Under a drone's dome, a satellite receiver has to sit high, above the autopilot. Please design the plate that carries it.

From the plate's centre: four posts, tapped M3, stand at (±48, ±15) mm and take button screws with 5.7 mm heads. The receiver is 38 x 38 mm, weighs 17 g, and is taped on at the centre. Its lead, 2.2 mm thick, comes up from below and ends under the receiver, about 12 mm from the centre along y. The dome leaves 120 x 65 mm at this level.

The rotors shake the frame at 65 to 86 Hz in a hover, and the plate shouldn't resonate there. It stays dry. 200 a year.

The load is 17 g, so the plate is sized by its posts and by vibration. I rout it from 2 mm phenolic laminate: it insulates under the electronics and weighs about 13 g, half as much as aluminium.

An outline of 106 x 44 mm with 7 mm corners puts 5 mm or more round each screw's centre, enough for the heads, and stays inside the dome. The 3.4 mm holes allow for posts that stand slightly out of line.

Taken as a beam of 96 mm span at about 7 GPa, it gives some 11 N/mm. With the receiver and half its own mass that is about 110 Hz, above the hover range. A 1 mm sheet would be an eighth as stiff and fall below it.

A 12 mm hole at y = 12 lets the lead up under the receiver with its small plug already on.

The part in OpenSCAD (millimetres):

```openscad
// Antenna deck.

$fn = 96;

M3_CLEAR = 3.4;
PLATE_T = 2;
CABLE_HOLE_D = 12;
DECK = [106, 44];
DECK_R = 7;
DECK_POST_X = 48;
DECK_POST_Y = 15;
DECK_HOLE_Y = 12;

DECK_POSTS = [for (sx = [1, -1], sy = [1, -1]) [sx * DECK_POST_X, sy * DECK_POST_Y]];

module deck() {
    linear_extrude(PLATE_T)
        difference() {
            offset(r = DECK_R)
                square([DECK.x - 2 * DECK_R, DECK.y - 2 * DECK_R], center = true);
            for (p = DECK_POSTS)
                translate(p)
                    circle(d = M3_CLEAR);
            translate([0, DECK_HOLE_Y])
                circle(d = CABLE_HOLE_D);
        }
}

deck();
```
